The front wheel of a rubber track is pushed forward by a spring to keep the track tight. Two side arms carry the push from a cross plate to the wheel's axle. We need 200 arms a year.

Measured from the axle's axis:
- The cross plate lies between 189 and 209 mm behind it. It is 126 mm wide, and an arm stands at each end.
- Guides lie 52 mm above and below. The arm slides between them by up to 60 mm.
- The frame's side plates are 144 mm apart inside, and the wheel with its spacers takes 126 mm between the arms.
- The axle's 20 mm end reaches 5.5 mm into the arm, and its last 1 mm is chamfered. A bolt with a 35 mm washer clamps it from outside. Washer and head run in a slot in the frame's side plate, 40 mm high and open forward.
- The spring's greatest force is 26 kN, shared by two arms.
- The wheel must come out forwards with its axle fitted.
- Mud and water get everywhere.

With 144 mm between the plates and 126 mm for the wheel, each side has 9 mm. An 8 mm arm leaves 1 mm to slide. Its height of 103 mm leaves the same play between the guides, so the guides keep it straight.

The axle sits in a slot 20.5 mm wide that opens forward. The track always pulls the wheel backward, onto the slot's round end, so the open side carries nothing and the wheel lifts out once its bolts are loose. The mouth flares to help the axle in.

Each arm takes 13 kN. On the 4.5 mm of full axle diameter that is 13,000 / (20 × 4.5) = 144 MPa, which S355 bears. Behind the slot the full section sees only 16 MPa.

The arm is a flat laser-cut blank. It runs 8 mm past the cross plate, which leaves room for the weld, and is painted with the yoke.

CAD program (build123d, mm):

```python
"""Yoke arm. x runs backward and y up; the axle's axis lies at x = -819, y = 0."""

from build123d import *

IDLER_Y = -819
AXLE_END = 20
AXLE_SLOT = 20.5
GUIDE_H = 104
YOKE_T = 8
YOKE_PLAY = 1
YOKE_FRONT = -850
YOKE_BACK = -610


def outline(points, plane=Plane.XY):
    """A face through the points (x, y) or (x, y, corner radius)."""
    face = Face(Wire.make_polygon([p[:2] for p in points]))
    for x, y, r in (p for p in points if len(p) > 2):
        face = face.fillet_2d(r, [face.vertices().sort_by_distance((x, y, 0))[0]])
    return plane * (face if face.normal_at().Z > 0 else -face)


def blank(face, t, holes=()):
    """A flat piece of plate with round holes (x, y, d)."""
    with BuildPart() as plate:
        with BuildSketch():
            add(face)
            for x, y, d in holes:
                with Locations((x, y)):
                    Circle(d / 2, mode=Mode.SUBTRACT)
        extrude(amount=t)
    return plate.part


def axle_slot(y, z, turn):
    """Flared toward its mouth, which lies at that angle; the axle bears on its round end."""
    r, back = AXLE_SLOT / 2, (AXLE_SLOT - AXLE_END) / 2
    with BuildSketch() as slot:
        with Locations((back, 0)):
            Circle(r)
        add(outline([(back, -r), (20, -r), (50, -r - 8), (50, r + 8), (20, r), (back, r)]))
    return Location((y, z, 0), (0, 0, turn)) * slot.face()


h = GUIDE_H / 2 - YOKE_PLAY / 2

result = blank(outline([(YOKE_FRONT, -h, 15), (YOKE_BACK + 8, -h, 3), (YOKE_BACK + 8, h, 3), (YOKE_FRONT, h, 15)]).cut(axle_slot(IDLER_Y, 0, 180)), YOKE_T)
```
